The optical head of a PCR instrument hangs from a ball carriage that a toothed belt pulls 145 mm to each side, and this piece joins belt, carriage and the head's plate. From the centre of the carriage's downward face, which is 27 mm wide across the travel and has M3 threads at 20 × 20 mm, the plate lies 9 mm below, held by screws that pass through to the carriage, and two screw tips stand 0.5 mm out of it on the centreline, 14 mm in front and 11 mm behind; the belt's middle runs 17.55 mm behind, from the face's level to 6 mm above it, and is endless, 1.4 mm thick, with 2 mm pitch and its teeth facing rearward. Pulleys with 16 mm flanges turn 24 mm behind the carriage's centre, at +151 and −167 mm along the travel, the beam is 13 mm above the face, the motor gives 0.18 N·m at 40 mm of belt per turn, and 1,200 pieces are needed a year.

An endless belt can't be threaded through a hole, so it is pressed into a jaw that is open at the top. The slot is 0.8 mm wide and takes only the belt's back. Five drilled grooves of 1.2 mm at 2 mm pitch take the teeth, which therefore can't slip out along the belt. A washer on an M3 screw keeps the belt down.

The motor pulls with at most 0.18 / (0.040 / 2π) = 28 N, or about 6 N per tooth. At the ends of travel the pulley flanges leave the jaw 12 mm, from −14 to −2 mm. It is 10 mm long and stands at −13 to −3 mm, which clears each flange by 1 mm.

The rest is a 9 mm spacer between carriage and plate, with four through holes and two shallow recesses for the screw tips. Thick body, raised jaw and fine grooves come from one piece of 6061-T6 by milling, which suits 1,200 a year and keeps the moving mass low.

The model, in build123d:

```python
"""Belt clamp. The endless belt is pressed into the jaw, five of its teeth into five grooves; a washer keeps it down.
The centre of the carriage's downward face is at (0, 58, 335); X runs along the travel, Y to the rear and Z up."""

from types import SimpleNamespace
from build123d import *

X, Y, Z = Vector(1, 0, 0), Vector(0, 1, 0), Vector(0, 0, 1)
SIDES = (-1, 1)
CUT = Mode.SUBTRACT
LANE = 98
ALU = 4
PITCH, COLUMNS, ROWS = 9, 8, 4  # 0.2 mL strips of eight, at the 9 mm pitch of SBS ware
OUTER_ROW = (ROWS - 1) * PITCH / 2
CHANNELS = ((470, 515), (530, 560), (580, 620), (630, 660))  # excitation and emission, nm
OVERRUN = (2, 2.5)  # travel past the outer wells, across and in depth
SWEEP = LANE + (COLUMNS + len(CHANNELS) - 2) * PITCH / 2 + OVERRUN[0]
STEP_OVER = OUTER_ROW + OVERRUN[1]
BEAM_Z = 348
SWEEP_Y = 58
CLAMP_T = 9
BELT_Y = 82
BELT_Z = 338
BELT_T = 1.4
PULLEY_D = 11.5
JAW = (-13, -3)
BELT_PITCH, JAW_SLOT, JAW_TOOTH = 2, 0.8, 1.2  # the slot takes only the belt's back, so its teeth can't leave theirs
STAGE_Y = 69
STAGE_RAIL = 80
RAIL_H, RAIL_PITCH, SLIDER_L, BUFFER_D = 13, 25, 45.4, 8  # miniature rail 12 with the long carriage
STAGE_Z = BEAM_Z - RAIL_H - CLAMP_T - ALU


def seat(at, up=Z, along=None):
    return Location(Plane(at, x_dir=along, z_dir=up))


def grid(place, wide, long, z=0):
    return [place * Pos(a * wide / 2, b * long / 2, z) for a in SIDES for b in SIDES]


def guide(place, length, travel, drawn, buffer_side, switches):
    """A ball rail along x of place, with its screws, the buffers at both ends of its travel, and its switches."""
    count = (length - 10) // RAIL_PITCH + 1
    switches = [place * Pos(x, y) * Rot(0, 0, a) for x, y, a in switches]
    return SimpleNamespace(rail=place, slider=place * Pos(drawn, 0, 0), switches=switches, switch_screws=[p * Pos(3, 0, 8) for p in switches],
                           screws=[place * Pos((k - (count - 1) / 2) * RAIL_PITCH, 0, 3.5) for k in range(count)],
                           buffers=[place * Pos(s * (travel + SLIDER_L + BUFFER_D) / 2, buffer_side * 10.5) for s in SIDES])


SWEEP_GUIDE = guide(seat((0, SWEEP_Y, BEAM_Z), -Z, X), 340, 2 * SWEEP, 0, 1, [(150, 18.5, 180)])
STAGE_GUIDE = guide(seat((0, STAGE_Y, STAGE_Z), -Z, Y), STAGE_RAIL, 2 * STEP_OVER, 0, -1, [(-23, 18.5, 180)])
JAW_Y = BELT_Y - (PULLEY_D + BELT_T) / 2
JAW_TEETH = [(x, JAW_Y + (BELT_T - JAW_TOOTH) / 2 + 0.1) for x in range(JAW[0] + 1, JAW[1], BELT_PITCH)]
KEEPER, JAW_REAR = Pos(sum(JAW) / 2, JAW_Y + 3.3, BELT_Z + 3.5), JAW_Y + 6.5


def block(xs, ys, zs, mode=Mode.ADD):
    with Locations((min(xs), min(ys), min(zs))):
        Box(*(abs(b - a) for a, b in (xs, ys, zs)), align=Align.MIN, mode=mode)


def drill(seats, d, depth):
    with Locations(*seats):
        Cylinder(d / 2, depth, align=(Align.CENTER, Align.CENTER, Align.MAX), mode=CUT)


def slider_screws(rail, plate):
    return grid(rail.slider, 20, 20, RAIL_H + plate)


low, high, back = STAGE_Z + ALU, KEEPER.position.Z, JAW_Y - BELT_T / 2
with BuildPart() as clamp:
    with BuildSketch(Plane.XY.offset(low)) as plan:
        Polygon((JAW[0], SWEEP_Y - 14), (14, SWEEP_Y - 14), (14, SWEEP_Y + 14), (JAW[1], SWEEP_Y + 14), (JAW[1], JAW_REAR), (JAW[0], JAW_REAR), align=None)
        fillet(plan.vertices().sort_by_distance((JAW[1], SWEEP_Y + 14, 0))[0], 4.5)
    extrude(amount=CLAMP_T)
    block(JAW, (SWEEP_Y + 14, JAW_REAR), (low, high))
    block(JAW, (back, back + JAW_SLOT), (BELT_Z - 3, high), CUT)
    drill([Pos(x, y, high) for x, y in JAW_TEETH], JAW_TOOTH, high - BELT_Z + 3)
    drill(slider_screws(SWEEP_GUIDE, CLAMP_T), 3.4, CLAMP_T)
    drill([p * Pos(0, 0, -ALU - 3.5) for p in STAGE_GUIDE.screws[:2]], 4, 1.5)  # room for the rail screws' tips
    drill([KEEPER], 3, 7)

result = clamp.part
```
